Design the rod of a small air cylinder, 20,000 a year. Datum is the face against which the piston is clamped; positive runs toward the outer end.

- Piston: two discs with 5.2 mm H7 holes, 4.6 mm thick together, on the negative side. An M4 x 12 cap screw clamps them.
- A soft lining, 7.2 mm across when free, seals on the rod from 0.3 to 0.6 mm.
- Bush: bore 8.03 mm, at 9.9 to 15.9 mm with the rod in.
- Rod seal: free bore 7.5 mm, its outer edge at 20.3 mm with the rod in. The rod goes through it piston end first.
- Travel 5.2 mm outward.
- Outer end: M6 male, with a 3 mm lock nut and at least 6 mm of thread for tooling. A 7 mm spanner must hold the rod.

End impacts put 1,300 N through it, both ways. Air may be damp.

Damp air and a running seal ask for a smooth, rust-free surface, so the rod is 303 stainless. It is turned at both ends and ground to 7.97 mm, which leaves 0.06 mm of play in the bush.

On the piston side, a 5.17 mm pilot centres both discs. It is 4.2 mm long, 0.4 mm short of the stack, so the screw clamps the discs and not the pilot. The screw passes it through a 4.1 mm bore and engages 7.4 mm of thread in the rod, tapped 9 mm deep.

A 7.5 mm neck squeezes the lining by 0.15 mm a side. The cone after it leads the rod seal up to full size.

The shoulder is at 25 mm. Flats 7 mm across run back 3.5 mm and stop 1.2 mm outside the seal. Then come a 2 mm relief and 10 mm of M6. The relief is the rod's smallest section that carries the load: at 4.6 mm across it carries 1,300 / 16.6 = 78 MPa.

The part in CadQuery (millimetres):

```python
"""Piston rod. The piston sits on the pilot and is clamped on z = 0; the threaded end points to +z."""

from math import radians, tan
import cadquery as cq

STROKE = 5
TRAVEL = STROKE + 0.2  # from buffer to buffer: the stroke is +1/-0, so it is never short
BODY_LENGTH = 35 + STROKE
CAP_THICK = 11
BARREL_LENGTH = BODY_LENGTH - 2 * CAP_THICK
LEAD_ANGLE = 30  # of the chamfers that lead the discs onto the pilot and the lining onto the neck, from the axis
LEAD_SLOPE = tan(radians(LEAD_ANGLE))
DRILL_POINT = 140
SPIGOT_LENGTH = 2.5
CAP_LENGTH = CAP_THICK + SPIGOT_LENGTH
PISTON_HALF = (BARREL_LENGTH - 2 * SPIGOT_LENGTH - TRAVEL) / 2  # over the pads
DISC_THICK = 2.3
DISC_HOLE_D = 5.2  # H7, on the rod's pilot; small enough to leave the screw's head its seat
ROD_THREAD = 6  # M6 rod end
ROD_TIP = 0.8
ROD_THREAD_LENGTH = 12
ROD_NOMINAL = 8
ROD_D = ROD_NOMINAL - 0.03  # f8
ROD_STANDOUT = 4.7  # shoulder ahead of the front face, retracted
ROD_RELIEF_D = 4.6
ROD_RELIEF_WIDTH = 2
ROD_RELIEF_R = 0.5  # the blows at both ends of the stroke pass through the relief
ROD_FLATS = 7  # for a 7 mm spanner
ROD_FLATS_LENGTH = 3.5
ROD_NECK_D = 7.5  # the front half of the piston seals on it; a cone leads the rod seal up from it
ROD_NECK_LENGTH = 0.9
ROD_CONE_LENGTH = 0.8
ROD_PILOT_D = DISC_HOLE_D - 0.03  # centres both discs
ROD_PILOT_LENGTH = 2 * DISC_THICK - 0.4  # ends short of the screw's head
ROD_PILOT_BORE = 4.1  # the screw passes the pilot and pulls on the rod itself
ROD_CHAMFER = 0.3
ROD_TAP_DEPTH = 9  # from the clamping face
ROD_DRILL_DEPTH = 11
PISTON_X = BODY_LENGTH / 2 - CAP_LENGTH - PISTON_HALF
ROD_SHOULDER = PISTON_X - DISC_THICK + BODY_LENGTH / 2 + ROD_STANDOUT
ROD_LENGTH = ROD_SHOULDER + ROD_THREAD_LENGTH
BOLT_THREAD = 4
BOLT_PITCH = 0.7


def point_length(d):
    """Length of a drill's point."""
    return d / 2 / tan(radians(DRILL_POINT / 2))


def drilling(d, depth, thread, thread_depth):
    """The room of a blind hole from z = 0 up, with the drill's point and its thread."""
    return (
        cq.Workplane("XZ")
        .polyline([
            (0, 0),
            (thread / 2, 0),
            (thread / 2, thread_depth),
            (d / 2, thread_depth),
            (d / 2, depth),
            (0, depth + point_length(d)),
        ])
        .close()
        .revolve(360, (0, 0, 0), (0, 1, 0))
    )


rod = (
    cq.Workplane("XZ")
    .polyline([
        (0, -ROD_PILOT_LENGTH),
        (ROD_PILOT_D / 2 - ROD_CHAMFER * LEAD_SLOPE, -ROD_PILOT_LENGTH),
        (ROD_PILOT_D / 2, ROD_CHAMFER - ROD_PILOT_LENGTH),
        (ROD_PILOT_D / 2, 0),
        (ROD_NECK_D / 2 - ROD_CHAMFER * LEAD_SLOPE, 0),
        (ROD_NECK_D / 2, ROD_CHAMFER),
        (ROD_NECK_D / 2, ROD_NECK_LENGTH),
        (ROD_D / 2, ROD_NECK_LENGTH + ROD_CONE_LENGTH),
        (ROD_D / 2, ROD_SHOULDER - ROD_CHAMFER),
        (ROD_D / 2 - ROD_CHAMFER, ROD_SHOULDER),
        (ROD_RELIEF_D / 2, ROD_SHOULDER),
        (ROD_RELIEF_D / 2, ROD_SHOULDER + ROD_RELIEF_WIDTH),
        (ROD_THREAD / 2, ROD_SHOULDER + ROD_RELIEF_WIDTH),
        (ROD_THREAD / 2, ROD_LENGTH - ROD_TIP),
        (ROD_THREAD / 2 - ROD_TIP, ROD_LENGTH),
        (0, ROD_LENGTH),
    ])
    .close()
    .revolve(360, (0, 0, 0), (0, 1, 0))
    .edges("%CIRCLE")
    .filter(lambda e: abs(e.radius() - ROD_RELIEF_D / 2) < 1e-4)
    .fillet(ROD_RELIEF_R)
)

# Spanner flats
rod = rod.cut(
    cq.Workplane("XY", origin=(0, 0, ROD_SHOULDER))
    .rarray(1, ROD_FLATS + ROD_NOMINAL, 1, 2)
    .rect(2 * ROD_NOMINAL, ROD_NOMINAL)
    .extrude(-ROD_FLATS_LENGTH)
)

# Thread for the piston screw
rod = rod.cut(drilling(BOLT_THREAD - BOLT_PITCH, ROD_DRILL_DEPTH, BOLT_THREAD, ROD_TAP_DEPTH))
rod = rod.cut(cq.Workplane("XY").circle(ROD_PILOT_BORE / 2).extrude(-ROD_PILOT_LENGTH))

result = rod
```
